A cross shaft in a circuit breaker drives the outer poles, each through a crank and a pair of links.

Datum: the shaft's axis and the crank's mid-plane.
- Shaft 30 mm. An 8 mm cross pin passes through it 12 mm from the mid-plane, square to the crank's arm.
- The links' 12 mm pin is 36 mm from the axis and swings in a pressed-in bush 12 x 14 x 12.
- The links run either side, their inner faces 6.5 mm from the mid-plane. Their eyes have a 12 mm radius, and they fold to almost a right angle with the arm.
- Up to 2050 N along the links; at most 32 N m on the shaft; shock at each end of a 44 degree swing.
- 10,000 operations, indoors.
- 3000 a year.

A long hub with a thin arm in its middle would waste most of a milled block. At 3000 a year an investment casting in 42CrMo4 pays, with bore and eye reamed in one holding so that they stay parallel.

The link eyes come within 24 mm of the shaft's axis, so the hub is 44 mm across and clears them by 2 mm. That leaves a 7 mm wall. It is 36 mm long, which puts the cross pin's hole beside the arm with 2 mm of metal to either side.

The arm is 12 mm thick, as long as the bush, and passes between the links with 0.5 mm each side. Round the 14 mm eye the wall is 5 mm: 2050 N on 120 mm² is 17 MPa. The bush sees 2050/(12 x 12) = 14 MPa. Fillets of 1.5 mm join arm and hub.

The model, in build123d:

```python
"""Pole crank."""

import math
from build123d import *

def polar(radius, angle):
    return Vector(radius, 0).rotate(Axis.Z, angle)


def bearing_of(way):
    return math.degrees(math.atan2(way.Y, way.X))


def knee(start, first, end, second, side):
    """Where two links meet that hang from start and end; side 1 is left of the line between them."""
    span = (end - start).length
    return start + polar(first, bearing_of(end - start) + side * math.degrees(math.acos((first**2 + span**2 - second**2) / (2 * first * span))))


POLE_Y = 303
CONTACT_GAP = 11
WIPE = 3.5
MAIN, LEVER_PIVOT = Vector(142, 165), Vector(237, 83)
MAIN_D = 30
HUB_D = 44
HUB_L = 36
HUB_PIN = 12
HUB_PIN_D = 8
PIN_D = 12
EYE_R = 12
EYE_BUSH_D = 14
LEVER_T = 12
CRANK_R, TOGGLE_L, LEVER_FRONT = 36, 58, 100
LEVER_REAR = POLE_Y - LEVER_PIVOT.X
LEVER_TILT = math.degrees(math.atan((CONTACT_GAP + WIPE) / 2 / LEVER_REAR))
LEVER_PIN = LEVER_PIVOT + polar(LEVER_FRONT, 180 + LEVER_TILT)
CRANK_PIN = knee(MAIN, CRANK_R, LEVER_PIN, TOGGLE_L, -1)
CRANK_ANGLE = bearing_of(CRANK_PIN - MAIN)
SWING = CRANK_ANGLE - bearing_of(knee(MAIN, CRANK_R, LEVER_PIVOT + polar(LEVER_FRONT, 180 - LEVER_TILT), TOGGLE_L, -1) - MAIN)
ROCKER_R = 46
ARM_ANGLE = 180 + SWING / 2
SHAFT_LEVER_R = 60
STRIKER = Vector(SHAFT_LEVER_R, -5)  # the centre of a round nose on the shaft lever, another crank on the same shaft; the pole crank has none
BOLT_R = 38
CUT = Mode.SUBTRACT
UP = (0, 0, 1)


def web(start, start_r, end, end_r):
    """Two eyes and the tangents between them."""
    start, end = Vector(start), Vector(end)
    way, spread = bearing_of(end - start), math.degrees(math.acos((start_r - end_r) / (end - start).length))
    with BuildSketch() as sketch:
        with BuildLine():
            first = ThreePointArc(start + polar(start_r, way + spread), start - polar(start_r, way), start + polar(start_r, way - spread))
            second = ThreePointArc(end + polar(end_r, way - spread), end + polar(end_r, way), end + polar(end_r, way + spread))
            Line(first @ 1, second @ 0)
            Line(second @ 1, first @ 0)
        make_face()
    return sketch.sketch


def rounds(diameter, *centres):
    with BuildSketch() as sketch:
        with Locations(*(centres or [(0, 0)])):
            Circle(diameter / 2)
    return sketch.sketch


def along_z(sketch, start, end, mode=Mode.ADD):
    """Extrudes a sketch in (x, y)."""
    extrude(Plane.XY.offset(start) * sketch, end - start, dir=UP, mode=mode)


def blend(casting, radius):
    """Fillets the inside corners."""
    fillet([edge for edge in casting.edges() if sum(edge in face.edges() for face in casting.faces()) == 2 and is_hollow(casting.part, edge)], radius)


def is_hollow(part, edge):
    first, second = (face.normal_at(edge @ 0.5) for face in part.faces() if edge in face.edges())
    return first.dot(second) < 0.9 and part.is_inside(edge @ 0.5 + (first - second) * 0.1)


def cross_hole(diameter, z, angle=0):
    """Drills for a cross pin, square to the arm that points at that angle."""
    extrude(Rot(0, 0, angle) * (Plane.XZ * rounds(diameter, (0, z))), HUB_D / 2 + 0.5, both=True, mode=CUT)


CRANK_EYES = {"Pole crank": [Vector(CRANK_R, 0)], "Drive crank": [Vector(CRANK_R, 0), polar(ROCKER_R, ARM_ANGLE - CRANK_ANGLE)], "Shaft lever": [Vector(SHAFT_LEVER_R, 0)]}
CRANK_HOLES = {**{name: (EYE_BUSH_D, *eyes) for name, eyes in CRANK_EYES.items()}, "Shaft lever": (PIN_D, Vector(SHAFT_LEVER_R, 0), Vector(BOLT_R, 0))}  # diameter and places


def crank_body(name):
    with BuildPart() as crank:
        Cylinder(HUB_D / 2, HUB_L)
        for eye in CRANK_EYES[name]:
            along_z(web((0, 0), HUB_D / 2 + 1.6, eye, EYE_R), -LEVER_T / 2, LEVER_T / 2)
        if name == "Shaft lever":
            along_z(web((SHAFT_LEVER_R, 0), EYE_R, STRIKER, EYE_R), -LEVER_T / 2, LEVER_T / 2)
        blend(crank, 1.5)
    return crank.part


name = "Pole crank"

with BuildPart() as crank:
    add(crank_body(name))
    along_z(rounds(*CRANK_HOLES[name]), -LEVER_T, LEVER_T, CUT)
    Hole(MAIN_D / 2)
    cross_hole(HUB_PIN_D, HUB_PIN)

result = crank.part
```
